- Front of a round green side lamp, low on the flank of a delivery robot.
- Datum: the lamp's centre, on the ledge that the part lies on.
- The seat is a round recess 132.6 across and 3 deep. Its ledge runs inward to 126 across. The part is glued to the ledge.
- A board of 92 by 56 with green LEDs lies behind, on a floor 5 below the ledge.
- The part must end below the recess's rim, which takes the knocks from trolleys.
- It should glow as a whole, with a pattern that reads as a perforated cover, and hide the board.
- Indoors, wiped with a damp cloth.
- 600 a year.

Green acrylic of a light-scattering (opal) grade glows where LEDs lie behind it, and hides most of the board. A clear tint would show the board and each LED as a point. At 600 a year a laser cuts outline and pattern together, without a tool.

The disc is 132 across, which leaves 0.3 mm all round, and rests on 3 mm of ledge. At 2 mm thick it ends nearly 1 mm below the rim.

The pattern is one hole in the middle and five rings of 6, 12, 18, 24 and 30 holes, all 4 mm, with the rings 11 apart. About 7 mm of material stays between neighbouring holes. The outermost holes end at radius 57, so the ledge does not show through them.

Between the first and second rings lie three curved slots, 3 wide at radius 16.5. They read as a ring round the centre. Each spans 96 degrees between the centres of its round ends, which leaves bridges of nearly 4 mm, so the middle stays attached.

To glow as a whole, the lamp needs LEDs behind all of the disc. An LED throws most of its light within 60 degrees of straight ahead, and the disc lies less than 5 mm in front, so the light of a board of 92 by 56 reaches at most 9 mm past its edge. That is 37 mm above and below the centre, while the disc shows out to 63 mm. The board's designer is therefore asked for a round board 120 mm across, which the floor has room for, with LEDs no more than 6 mm apart out to its edge. Above 1.6 mm of board and 0.8 mm of LED, 2.6 mm stays to the disc, so each LED lights a patch just over 4 mm in radius. The patches meet, and the outermost reach to within 1 mm of the ledge.

Through the holes and slots of a bare disc the board would show. A white diffusing film 124 across is therefore glued to the back of the disc, along the film's edge and outside the holes. It stays 1 mm clear of the ledge all round, and the holes still read as brighter dots.

CAD program (FreeCAD, mm):

```python
"""Lamp grille, of green opal acrylic. A white diffusing film 124 across is glued to its back, at z = 0."""

import math

import FreeCAD as App
import Part
from FreeCAD import Vector

LAMP_R = 66
LAMP_GRILLE_T = 2
LAMP_DOT = 4
LAMP_DOT_PITCH = 11
LAMP_RING = (16.5, 3, 96)


def polar(r, degrees):
    a = math.radians(degrees)
    return Vector(r * math.cos(a), r * math.sin(a), 0)


def slot_arc(radius, width, start, end):
    """Slot with round ends along an arc about the origin."""
    inner, outer = radius - width / 2, radius + width / 2
    middle = (start + end) / 2
    end_tip = polar(radius, end) + polar(width / 2, end + 90)
    start_tip = polar(radius, start) + polar(width / 2, start - 90)
    arcs = [
        Part.Arc(polar(outer, start), polar(outer, middle), polar(outer, end)),
        Part.Arc(polar(outer, end), end_tip, polar(inner, end)),
        Part.Arc(polar(inner, end), polar(inner, middle), polar(inner, start)),
        Part.Arc(polar(inner, start), start_tip, polar(outer, start)),
    ]
    wire = Part.Wire([arc.toShape() for arc in arcs])
    return Part.Face(wire).extrude(Vector(0, 0, LAMP_GRILLE_T))


openings = []
for k in range(1, 6):
    for i in range(6 * k):
        centre = polar(k * LAMP_DOT_PITCH, i * 360 / (6 * k))
        openings.append(Part.makeCylinder(LAMP_DOT / 2, LAMP_GRILLE_T, centre))
openings.append(Part.makeCylinder(LAMP_DOT / 2, LAMP_GRILLE_T))
radius, width, angle = LAMP_RING
for start in range(0, 360, 120):
    openings.append(slot_arc(radius, width, start, start + angle))

grille = Part.makeCylinder(LAMP_R, LAMP_GRILLE_T).cut(openings)

result = grille
Part.show(result)
```
